Each of a drone's four rotors is driven directly by a motor whose bell turns outside its windings. This part holds windings and bearings on the arm. Heights are from the arm's flat table:

- four M5 threads in the table, at ±21 mm both ways, reached from above;
- wound ring, 83 mm bore and 42 mm high, starting at 11 mm;
- 20 mm shaft in two 6004 bearings (42 × 12 mm), the lower from 0 to 12 mm, the upper from 38 to 50 mm;
- the upper outer ring must float on a wave washer, 1.6 mm high when fitted;
- the bell's fan draws cooling air in at the table, all round, and up inside the windings.

Loads: 45 N m of peak torque, 620 N of thrust and an estimated 63 N m of tilting moment. Dust and spray mist pass through. 4,000 a year.

Hub, air passages and rim run straight up, so one extruded 6061 profile gives them all; only the seats and the air inlet need turning. Sixteen spokes, 2 mm thick, join a 50 mm hub to an 85 mm rim and leave the space between them to the air. Four bosses take long screws from the top right down to the table.

Over the lowest 8 mm I turn the outside down to 72 mm. That removes the rim there and opens an inlet all round. The ring left above it, up to 11 mm, is the shoulder on which the windings stand. Over it the seat is 82.94 mm across and 39 mm high; in its glue the peak torque makes only about 0.1 MPa of shear.

The lower bearing pocket is a press fit. The upper one is slightly wider and 13.6 mm deep, so its ring can slide on the wave washer.

The part in CadQuery (millimetres):

```python
"""Stator carrier."""

import cadquery as cq

CLEAR = {3: 3.4, 4: 4.5, 5: 5.5, 6: 6.6, 8: 9.0}
MOTOR_SCREW = 21
CARRIER_D, CARRIER_H, CARRIER_RIM, CARRIER_HUB_D, CARRIER_SPOKE, CARRIER_SPOKES, CARRIER_BOSS_D = 85, 50, 4, 50, 2, 16, 11
CARRIER_FOOT_D, CARRIER_FOOT_H = 72, 8  # the rim stands clear of the mount, so that cooling air enters all round
BEARING_OD = 42
BEARING_W = 12
CARRIER_BORE = 34
BEARING_SEAT, BEARING_SLIDE = BEARING_OD - 0.02, BEARING_OD + 0.02  # N7 below; G7 above, where the outer ring floats on a wave washer
WAVE_WASHER_HIGH = 1.6
STATOR_ID = 83
STATOR_FROM = 11

LEAD_IN = 0.5


def spin(profile):
    """Revolves (radius, z) corners about z."""
    return cq.Workplane("XZ").polyline(profile).close().revolve(360, (0, 0), (0, 1))


def bearing_pocket(d, depth):
    return spin([(0, 0), (d / 2 + LEAD_IN, 0), (d / 2, LEAD_IN), (d / 2, depth), (0, depth)])


def carrier_section():
    rim = CARRIER_D / 2 - CARRIER_RIM
    return (
        cq.Sketch()
        .circle(CARRIER_D / 2)
        .circle(rim, mode="s")
        .circle(CARRIER_HUB_D / 2)
        .parray(rim / 2 + 1, 0, 360, CARRIER_SPOKES)
        .rect(rim, CARRIER_SPOKE)
        .reset()
        .rarray(2 * MOTOR_SCREW, 2 * MOTOR_SCREW, 2, 2)
        .circle(CARRIER_BOSS_D / 2)
        .circle(CLEAR[5] / 2, mode="s")
        .reset()
        .circle(CARRIER_BORE / 2, mode="s")
        .clean()
    )


STATOR_SEAT_D = STATOR_ID - 0.06

seat = STATOR_SEAT_D / 2
lower = bearing_pocket(BEARING_SEAT, BEARING_W)
upper = (
    bearing_pocket(BEARING_SLIDE, BEARING_W + WAVE_WASHER_HIGH)
    .rotate((0, 0, 0), (1, 0, 0), 180)
    .translate((0, 0, CARRIER_H))
)

result = (
    cq.Workplane("XY")
    .placeSketch(carrier_section())
    .extrude(CARRIER_H)
    .cut(spin([(seat, STATOR_FROM), (CARRIER_D, STATOR_FROM), (CARRIER_D, CARRIER_H), (seat - LEAD_IN, CARRIER_H), (seat, CARRIER_H - LEAD_IN)]))
    .cut(spin([(CARRIER_FOOT_D / 2, 0), (CARRIER_D, 0), (CARRIER_D, CARRIER_FOOT_H), (CARRIER_FOOT_D / 2, CARRIER_FOOT_H)]))
    .cut(lower)
    .cut(upper)
)
```
